We need the plate that carries the front lift on a gantry's carriage. Take the lift cylinder's axis as datum, x across and y to the rear. The cylinder stands on top: 80 mm pilot, four M16 screws at x ±128, y ±70. It pulls down with 11.5 kN. Two guide housings pass through at x ±500, y 0. Their bodies are 120 mm, their flanges 180 mm on top, each with four M10 screws at ±54 both ways. Both flanges must sit in one plane.

Below, a 125 mm wide cross tube is centred at y 237.5, and six solid ribs, 40 mm wide and 60 mm high, run forward from it at x ±195, ±372 and ±600. A 200 x 150 mm mast stands on top, centred at x -205, y 225. The carriage floor starts at y 300. Stay within 1300 mm width and 150 mm forward of the datum. Indoors, dusty; 40 a year.

The load hangs 175 mm in front of the cross tube, which makes 11.5 kN x 0.175 m = 2.0 kN m. I choose 20 mm S235 plate. The 390 mm strip between the two inner ribs alone has 26 000 mm³, so 77 MPa even if the ribs did nothing.

The outline is a plain laser-cut rectangle, 1240 x 420 mm. It ends at the floor's edge behind and leaves 30 mm in front of the housing flanges.

Welding the tube, ribs and mast will pull the plate out of flat, so the accurate features come afterwards. Two 184 mm seats are milled 2 mm deep in one set-up, which puts both flanges in one plane. The 120.1 mm bores and the 80.1 mm pilot locate housings and cylinder. Screw holes are tapped straight into the plate, so nobody needs to reach nuts between the ribs. Four 8.5 mm holes take the screws that hold the plate down during milling. At x ±372 they would end on the solid ribs, and no screw would get through, so I put them beside these ribs, at x ±330. That leaves 18 mm between hole and rib for the weld, and the ribs are still near enough to keep the screws from bending the plate.

The part in FreeCAD (millimetres):

```python
"""Cross plate."""

import FreeCAD as App
import Part
from FreeCAD import Vector

SKIM = 2  # how deep a seat is milled into a welded plate
HOLD_DOWN = 8.5  # holes for the screws that hold a plate while its seats are milled


def corners(u, v):
    """Four spots at plus and minus u and v."""
    return [(a * u, b * v) for a in (-1, 1) for b in (-1, 1)]


CARRIAGE_WIDTH, PLATE_FRONT, PLATE_BACK, PLATE_THICK = 1240, -120, 300, 20
PLATE_HOLDS = [(x, y) for x in (-330, 330) for y in (-60, 120)]  # beside the ribs at x = -372 and 372, so that the screws get through
POST_X = 500
HOUSING = 120
FLANGE_SEAT = 184
HOUSING_SCREWS = corners(54, 54)
HOUSING_PLAY = 0.1
LOADER_CYLINDER = dict(screws=corners(128, 70))
CYLINDER_PILOT = 80
ORIGIN = [(0, 0)]


def rounds(spots, d, start, end):
    """A pattern of cylinders along Z."""
    return [Part.makeCylinder(d / 2, end - start, Vector(x, y, start)) for x, y in spots]


cylinder = LOADER_CYLINDER

posts = [(-POST_X, 0), (POST_X, 0)]
cross = Part.makeBox(CARRIAGE_WIDTH, PLATE_BACK - PLATE_FRONT, PLATE_THICK, Vector(-CARRIAGE_WIDTH / 2, PLATE_FRONT, 0))
cross = cross.cut(rounds(posts, HOUSING + HOUSING_PLAY, 0, PLATE_THICK))
cross = cross.cut(rounds(posts, FLANGE_SEAT, PLATE_THICK - SKIM, PLATE_THICK))
cross = cross.cut(rounds([(side * POST_X + x, y) for side in (-1, 1) for x, y in HOUSING_SCREWS], 10, 0, PLATE_THICK))
cross = cross.cut(rounds(ORIGIN, CYLINDER_PILOT + HOUSING_PLAY, 0, PLATE_THICK))
cross = cross.cut(rounds(cylinder["screws"], 16, 0, PLATE_THICK))
cross = cross.cut(rounds(PLATE_HOLDS, HOLD_DOWN, 0, PLATE_THICK))

result = cross
Part.show(result)
```
